The latch on our incubator's glass door has a knob outside and needs its counterpart on the chamber side: a bearing for the knob, a stop for its quarter turn, and a tight cover over the holes.

The pane is 5 mm thick with two 9 mm holes, one on the latch's axis and one 22 mm from it. A soft 1 mm pad lies on its inner face. Outside, the knob has an 8.2 mm bore and fills 0.5 to 5.0 mm off the glass. A shim and a spring washer above it take 0.9 mm more and press with 25 N. At a radius of 22 mm the knob has a groove 9 mm wide and 2.3 mm deep, open toward the glass, whose ends must meet a fixed stop. The user may apply 1 N m.

On the chamber side, stay within 30 mm of the pane and 36 mm of the axis; gasket and shelves lie beyond. It is moist there, up to 65 °C, and wiped with ethanol. The knob must come off from outside. Plan for 2,000 a year.

Nothing from the chamber may reach the latch's screw, so the hub is a closed cap, with spindle and stop peg moulded to its inside. Glass-filled nylon needs no protection from moisture or ethanol, and is stiff enough for both.

The spindle ends 5.9 mm outside the glass, level with the top of the spring washer, and is 7.8 mm thick there. It is cored for a 4.2 mm tapping screw, driven from outside. The core stops at the cap's 2.5 mm roof.

The peg stands 2.3 mm out of the glass, 1.8 mm into the knob's groove. At 1 N m it takes 1000 / 22 = 45 N. Even as a free cantilever from the roof it would see 45 x 27.9 / 60 = 21 MPa.

The cap is 68 mm across and 23 mm deep; its wide rim rests steadily on the pad. Two crossed ribs stiffen it. They are 1.3 mm thick at the rim and 1.7 at the roof, thinner than the 2.5 mm wall, to limit sink marks. Inside, everything is drafted toward the open side.

The model, in build123d:

```python
"""Latch hub. A closed cap on the pane's inner face. Its spindle bears the knob; its peg keys it to the pane and stops the knob.
z = 0 is the cap's rim, which lies on the pad 1 mm off the pane's inner face; z points into the chamber."""

from build123d import *

PILOT = {2.9: 2.3, 3.5: 2.7, 4.2: 3.2}
SHIM = 0.3
WAVE_GAP = 0.6
GLASS_T = 5
PAD = 1
LATCH_D = 68
HUB_H = 23
KNOB_GAP = 0.5
KNOB_T = 4.5
SPINDLE, SPINDLE_TOP, PEG_R = 8, KNOB_GAP + KNOB_T + SHIM + WAVE_GAP, 22
WALL = 2.5  # the cap's side and roof
LOW = (Align.CENTER, Align.CENTER, Align.MIN)
HIGH = (Align.CENTER, Align.CENTER, Align.MAX)
CUT = Mode.SUBTRACT

r, roof = LATCH_D / 2, HUB_H - WALL
with BuildPart() as hub:
    Cone(r, r - 0.5, HUB_H, align=LOW)
    fillet(hub.edges().sort_by(Axis.Z)[-1], 2.5)
    Cone(r - WALL, r - WALL - 0.5, roof, align=LOW, mode=CUT)
    fillet(hub.edges(Select.LAST).sort_by(Axis.Z)[-1], 1)
    with BuildSketch():  # ribs
        Rectangle(LATCH_D - 4, 1.3)
        Rectangle(1.3, LATCH_D - 4)
    extrude(amount=roof, taper=-0.6)
    for y, proud in ((0, SPINDLE_TOP), (-PEG_R, KNOB_GAP + 1.8)):
        with Locations((0, y, roof)):
            Cone(SPINDLE / 2 - 0.1, SPINDLE / 2 + 0.25, roof + PAD + GLASS_T + proud, rotation=(0, 0, 90), align=HIGH)
            Cone(PILOT[4.2] / 2 + 0.1, PILOT[4.2] / 2 - 0.2, roof + PAD + GLASS_T + proud, align=HIGH, mode=CUT)

result = hub.part
```
